Background: a lift carriage hangs on toothed belts. This piece joins one belt to the carriage's end bracket.

- Bracket: a vertical steel face with two 9 mm holes, 50 mm apart, one above the other.
- Belt: 25 mm wide, vertical, its centre 41.2 mm out from that face and its smooth back 7.9 mm in front of the line through the bracket's holes. Its two ends meet here.
- A bought toothed plate, 160 high, 50 wide and 15 mm thick, presses the belt's teeth. It has four 9 mm holes, 34 mm apart across and 110 mm in height, centred on the belt and level with the middle of the bracket's holes.
- Belt pull: up to 1,050 N, up or down, while two belts share the lift drive's 2,100 N; all 2,100 N when the other belt is slack or broken.
- The belt must come off without reaching behind this piece.
- Needed: 120 a year.

The belt needs a flat back as long as the toothed plate, and the bracket needs a fixing at right angles to it. A single thick plate does both: 15.9 mm of 6061-T6, laser-cut to 160 × 68 mm, with its edge against the bracket.

Two M8 threads, 18 mm deep, go into that edge and leave 3.9 mm of metal on either side, so a much thinner plate wouldn't hold them. Four M8 threads through the face take the clamp screws from the front, and no nuts are needed behind.

With the other belt slack or broken, the pull of 2,100 N acts 41.2 mm from the bracket, 87 N m in all. The tall edge bears on the bracket, so the screw farther from the bearing edge sees only 86,600 × 105 / (105² + 55²) = 647 N. The outer edge stands 2 mm past the toothed plate. Cutting, drilling in a jig and tapping make the whole piece; no face is milled.

The model, in CadQuery:

```python
"""Clamp block. The origin is on the belt's centre line, at half the block's height; Y is up, and the bracket lies toward -X."""

import cadquery as cq

PL3 = 4.76
PL10 = 15.88
PITCH = {8: 1.25}
BELT_X = 425
BRACKET_X = 379
BRACKET_T = PL3
CLAMP_L = 160
CLAMP_W = 50
CLAMP_BOLTS = (17, 55)
CLAMP_BLOCK_T = PL10
CLAMP_BLOCK_BOLT = 25


def tap(body, plane, points, size, depth):
    """Blind threads, with the tap drill's hole three pitches deeper."""
    return (
        body.copyWorkplane(plane)
        .pushPoints(points)
        .cboreHole(round(size - PITCH[size] + 0.01, 1), size, depth, depth + 3 * PITCH[size])
    )


def make_clamp_block():
    back, t = BRACKET_X + BRACKET_T - BELT_X, CLAMP_BLOCK_T
    front = CLAMP_W / 2 + 2
    block = (
        cq.Workplane("XY")
        .center((back + front) / 2, 0)
        .rect(front - back, CLAMP_L)
        .extrude(t)
        .edges("|Z")
        .fillet(2)
    )
    block = (
        block.copyWorkplane(cq.Workplane("XY", origin=(0, 0, t)))
        .rarray(2 * CLAMP_BOLTS[0], 2 * CLAMP_BOLTS[1], 2, 2)
        .hole(8, t)
    )
    return tap(
        block,
        cq.Workplane("ZY", origin=(back, 0, t / 2)),
        [(0, CLAMP_BLOCK_BOLT), (0, -CLAMP_BLOCK_BOLT)],
        8,
        18,
    )


result = make_clamp_block()
```
